On the deck of a fibre splicer, a tray must keep rain and dust in the splicing bay from the works below and bear two powered wind covers. From the deck's top under the splice, x runs along the fibre, y back and z up. The fibre is at z = 4. The covers turn on 3 mm shafts at y = ±29.5, z = 6; the front one also has a 1.5 mm pin over x = ±12, and its rim closes at z = 6. Gear motors (screws 9 mm apart, 4 mm pilot, up to 250 N mm) lie 14 mm below these axes, with faces at x = −44 in front and x = 44 behind; the deck has windows there. M2.5 screws at (±54, ±16) hold tray and deck to a casting. Moving stages need x = ±55, y = ±12 open, and their clamps x = ±10.8 to ±29.2 as far as y = −21. Foam blocks 3 × 9 × 4 mm at x = ±58 seal under the fibre, squeezed by a quarter. Electrode holders stand through the tray over x = ±9, out to y = ±19.5. When shut, the rear cover dips two hooks to z = 0 at x = ±20, y = 13 to 18, and the front one a screw head to z = 0.5 at (0, −29.5). The front cover's knuckles turn on its axis over x = ±31 to ±43.6 and, with their screws, reach down almost to the deck, so the floor must stay clear of them. An interlock switch, with its plunger at (−59.2, 7.4) and its lead below, senses the shut front cover. 8,000 a year.

One part holds both hinge lines and both motors, so the gear centres don't depend on assembly. It is moulded in glass-filled nylon, stiff enough for the motors' torque. Its glass wears a steel shaft, but for the covers' few, slow turns it will do as a plain bearing. The shafts run directly in 3.2 mm bores, formed by slides from the two ends.

The floor is 1.5 mm thick. Round the bay a rim rises to z = 6 and meets the front cover. Ears at both ends are notched for the fibre, and pockets with their floor at z = 1 leave the 4 mm foam 3 mm of height below it.

Two 2 mm walls reach down through the deck to z = −13.5 and carry the motors. At 9 mm spacing, 250 N mm is 28 N a screw. Barrels round the front hinge's ends enclose its gear; a glued cap shuts the open end of each and carries the shaft there. Behind the bay a low dam and kerb turn water back, and gaps in the outer lip let it drain. Inside the rim, though, the openings for the stages, clamps and electrodes are mostly without a kerb, so rain and dust that get in there fall through to the works. Only the shut covers keep them out: the splicer must be opened under shelter.

The part in FreeCAD (millimetres):

```python
"""Tray."""

import math

import FreeCAD as App
import Part
from FreeCAD import Vector

FIBRE, RIM, TRAY_T = 4, 6, 1.5
BAY_SCREWS = [(x, y) for x in (-54, 54) for y in (-16, 16)]
BAY_PLAN = [(32, -23.7), (35, -21.9), (60, -21.9)]
HINGE_Y = 29.5
BARREL_R = 7.3
DAM = 2.4
HOOK_X = 20
MODULE = 0.5
SMALL = 20
LARGE = 36
GEAR_CENTRES = MODULE * (SMALL + LARGE) / 2
SHAFT_D = 3
PIN_D = 1.5
PLAY = 0.2
DRIVE_X = 44
GEAR_WINDOW = 57.8
MOTOR_HOLES = 4.5
INTERLOCK = (59.2, 7.4)
SEAL = (3, 9, 4)
SEAL_X = 58
SEAL_SQUEEZE = 0.25
SEAL_SEATS = [FIBRE + s * SEAL[2] * (1 - SEAL_SQUEEZE) for s in (-1, 1)]
SIDES = (-1, 1)
X, Y, Z = Vector(1, 0, 0), Vector(0, 1, 0), Vector(0, 0, 1)


def rect(u0, u1, v0, v1):
    return [(u0, v0), (u1, v0), (u1, v1), (u0, v1)]


def sym(half):
    """The whole outline from its right half."""
    return [*half, *((-u, v) for u, v in reversed(half) if u)]


def inset(outline, by):
    """The outline moved inward."""
    spots = [Vector(u, v, 0) for u, v in outline]
    turn = math.copysign(1, sum(a.cross(b).z for a, b in zip(spots, spots[1:] + spots[:1])))
    moved = []
    for a, b, c in zip(spots[-1:] + spots, spots, spots[1:] + spots[:1]):
        m, n = (Z.cross(d).normalize() * turn for d in (b - a, c - b))
        q = b + (m + n) * (by / (1 + m.dot(n)))
        moved.append((q.x, q.y))
    return moved


def polygon(corners):
    return Part.Face(Part.makePolygon([*corners, corners[0]]))


def prism(outline, start, end, draft=0):
    """An outline of corners (u, v), extruded along z; it narrows from start by the draft."""
    base = [Vector(u, v, start) for u, v in outline]
    if not draft:
        return polygon(base).extrude(Vector(0, 0, end - start))
    narrowed = inset(outline, abs(end - start) * math.tan(math.radians(draft)))
    tip = [Vector(u, v, end) for u, v in narrowed]
    walls = zip(base, base[1:] + base[:1], tip[1:] + tip[:1], tip)
    return Part.Solid(Part.Shell([polygon(corners) for corners in (base, tip, *walls)]))


def twin(piece):
    return piece.fuse(piece.mirror(Vector(0, 0, 0), X))


def round_outer(piece, r, along, towards):
    """Rounds the edges along one direction that lie farthest towards another."""
    edges = [
        edge for edge in piece.Edges
        if edge.tangentAt(edge.FirstParameter).cross(along).Length < 1e-6
    ]
    far = max(edge.CenterOfMass.dot(towards) for edge in edges)
    return piece.makeFillet(r, [e for e in edges if e.CenterOfMass.dot(towards) > far - 1e-4])


def points_of(edge):
    """The start, middle and end of an edge."""
    first, last = edge.ParameterRange
    return [edge.valueAt(t) for t in (first, (first + last) / 2, last)]


def middle_of(edge):
    return points_of(edge)[1]


def cove(body, r, where):
    """Rounds the inside corners, of 30 degrees and more, that the body has so far."""
    body = body.removeSplitter()

    def hollow(edge):
        middle = middle_of(edge)
        normals = [
            face.normalAt(*face.Surface.parameter(middle))
            for face in body.ancestorsOfType(edge, Part.Face)
        ]
        across = normals[0] - normals[-1]
        return across.Length > 0.5 and body.isInside(middle + across * 0.02, 1e-6, True)

    edges = [edge for edge in body.Edges if not edge.Degenerated]
    return body.makeFillet(r, [edge for edge in edges if where(edge) and hollow(edge)])


def on_level(height):
    return lambda edge: all(abs(p.z - height) < 0.01 for p in points_of(edge))


def lug(y, z, r, foot, x0, x1):
    """A bearing lug between two x, round over its axis and drafted down to its foot."""
    flare = 0.03 * (z + r - foot)
    profile = [(y - r - flare, foot), (y + r + flare, foot), (y + r, z + r), (y - r, z + r)]
    block = polygon([Vector(x0 - 1, v, w) for v, w in profile]).extrude(X * (x1 - x0 + 2))
    return round_outer(block, r - 0.05, X, Z).common(
        prism(rect(x0, x1, -200, 200), foot, z + r + 0.5, draft=0.7)
    )


SEAL_PLAN = rect(SEAL_X - SEAL[0] / 2, SEAL_X + SEAL[0] / 2, -SEAL[1] / 2, SEAL[1] / 2)

floor = sym([(30.6, -37), (30.6, -23.7), *BAY_PLAN, (60, 19), (62.5, 21), (62.5, 45.5)])
rim = sym([*BAY_PLAN, (60, 20.5)])

tray = (
    round_outer(prism(floor, 0, 3), 12, Z, Y)
    .cut(round_outer(prism(sym([(61, 22), (61, 44)]), 3, TRAY_T), 10.5, Z, Y))
    .cut(prism(rect(-70, 70, -40, 22), 3, TRAY_T))
    .removeSplitter()
    .fuse(prism(rim, TRAY_T, RIM, draft=1).cut(prism(inset(rim, 1.5), RIM, TRAY_T, draft=1)))
)
tray = cove(
    tray, 0.4,
    lambda edge: on_level(TRAY_T)(edge) and edge.Length > 2 and middle_of(edge).y > -23,
)

for s in SIDES:  # baffles beside the stages
    baffle = [(34, s * 19.5), (35, s * 18), (47.5, s * 16.8), (50.2, s * 12), (56, s * 12),
              (56, s * 13.3), (51, s * 13.3), (48.3, s * 18), (36, s * 19.5)]
    tray = tray.fuse(twin(prism(baffle, TRAY_T, 4.5))).removeSplitter()

# ears, notched for the fibre
ear = [(55, -13), (61.5, -13), (66.5, -9.5), (66.5, 9.5), (61.5, 13), (55, 13)]
ear_top = [(60.6, -12.7), (61.4, -12.7), (66.2, -9.3), (66.2, 9.3), (61.4, 12.7), (60.6, 12.7)]
tray = tray.fuse(twin(prism(ear, 0, RIM, draft=1))).removeSplitter()
tray = tray.fuse(twin(prism(ear_top, RIM, 8, draft=3))).removeSplitter()
for s in SIDES:
    tray = tray.cut(twin(prism(rect(57, 64.3, *sorted((s * 6, s * 8.8))), 0, 4.4, draft=1)))
tray = (
    tray.cut(twin(prism(rect(60, 70, -2.6, 2.6), 8, FIBRE - 1.6, draft=8)))
    .cut(twin(prism(rect(54, 61, -1.8, 1.8), RIM, FIBRE - 1.6)))
    .cut(twin(prism(inset(SEAL_PLAN, -0.3), RIM, SEAL_SEATS[0], draft=0.6)))
    .removeSplitter()
)

# plunger and lead of the interlock
plunger = Part.makeCylinder(0.8, RIM - 4, Vector(-INTERLOCK[0], INTERLOCK[1], 4))
tray = (
    tray.cut(plunger)
    .cut(prism(rect(-58, -54, 6.4, 8.4), 0, TRAY_T))
    .fuse(prism(rect(-58, -56.4, 5.2, 10.5), RIM, 8.4, draft=1))  # keeps fingers off the plunger
    .removeSplitter()
)

# gear barrels
tray = (
    tray.fuse(twin(lug(-HINGE_Y, RIM, BARREL_R - 0.2, 0, DRIVE_X, 58)))
    .removeSplitter()
    .fuse(twin(prism(rect(DRIVE_X, 58, -38, -21), 0, 1.2)))
    .removeSplitter()
    .fuse(twin(prism(rect(DRIVE_X + 0.1, 57.9, -23.2, -21.2), 0, RIM, draft=0.6)))
    .removeSplitter()
    .cut(twin(lug(-HINGE_Y, RIM, 5.85, -1, DRIVE_X + 2, 59)))
    .removeSplitter()
    .fuse(twin(lug(HINGE_Y, RIM, 3.2, 0, DRIVE_X, DRIVE_X + 2)))
    .removeSplitter()
    .fuse(twin(lug(-HINGE_Y, RIM, 2.8, 0, 9, 11.5)))
    .removeSplitter()
)

for s in SIDES:  # walls for the cover motors
    wall = rect(s * DRIVE_X, s * (DRIVE_X + 2), s * HINGE_Y - 7.2, s * HINGE_Y + 7.2)
    tray = tray.fuse(prism(wall, 0, -13.5, draft=0.55)).removeSplitter()

# dam and kerb under the rear cover, drains in the lip
tray = (
    tray.fuse(prism(rect(-61.3, 61.3, 34.5, 37.5), TRAY_T, DAM))
    .removeSplitter()
    .fuse(prism(rect(-54.5, DRIVE_X + 2, 33.7, 34.9), TRAY_T, 7.5, draft=0.6))
    .removeSplitter()
    .fuse(twin(prism(rect(DRIVE_X + 0.1, DRIVE_X + 1.9, 32, 34), TRAY_T, 7, draft=0.6)))
)
tray = cove(tray, 0.4, lambda edge: edge.Length > 80)
for y in (27, 38):
    tray = tray.cut(twin(prism(rect(56, 64, y, y + 2), 3, TRAY_T))).removeSplitter()

bay = sym([(9.4, -21), (9.4, -11), (10.8, -11), (10.8, -21), (29.2, -21), (29.2, -12),
           (55, -12), (55, 12), (10, 12), (10, 18.8)])
tray = (
    tray.cut(prism(rect(DRIVE_X + 3, GEAR_WINDOW, HINGE_Y - 6, HINGE_Y + 6), 0, DAM))
    .cut(twin(prism(rect(HOOK_X - 1.6, HOOK_X + 1.6, 11, 18.6), 0, TRAY_T)))
    .cut(prism(rect(-3.2, 3.2, -33.5, -25.5), 0, TRAY_T))
    .cut(prism(bay, 0, TRAY_T))
    .removeSplitter()
    .fuse(prism(rect(-11.5, 11.5, 19.5, 21.3), TRAY_T, RIM, draft=1))
    .removeSplitter()
    .cut(prism(rect(-10, 10, 17, 20), RIM + 1, 0, draft=1))
)
tray = cove(
    tray, 0.4,
    lambda edge: on_level(DAM)(edge) or on_level(TRAY_T)(edge) and 21 < middle_of(edge).y < 22,
)
tray = tray.cut([Part.makeCylinder(1.4, TRAY_T, Vector(x, y, 0)) for x, y in BAY_SCREWS])

for s in SIDES:  # shafts, hinge pins and motors
    y, z = s * HINGE_Y, RIM - GEAR_CENTRES
    for spots, d, start, length in (
        ([(-HINGE_Y, RIM), (HINGE_Y, RIM)], SHAFT_D + PLAY, DRIVE_X - 1, 70),
        ([(-HINGE_Y, RIM)], PIN_D + PLAY, 8, 36),
        ([(y, z)], 4.1, DRIVE_X - 1, 70),
        ([(y - MOTOR_HOLES, z), (y + MOTOR_HOLES, z)], 1.8, DRIVE_X - 1, 70),
    ):
        tray = tray.cut([
            Part.makeCylinder(d / 2, length, Vector(s * start, v, w), X * s) for v, w in spots
        ])

result = tray.removeSplitter()
Part.show(result)
```
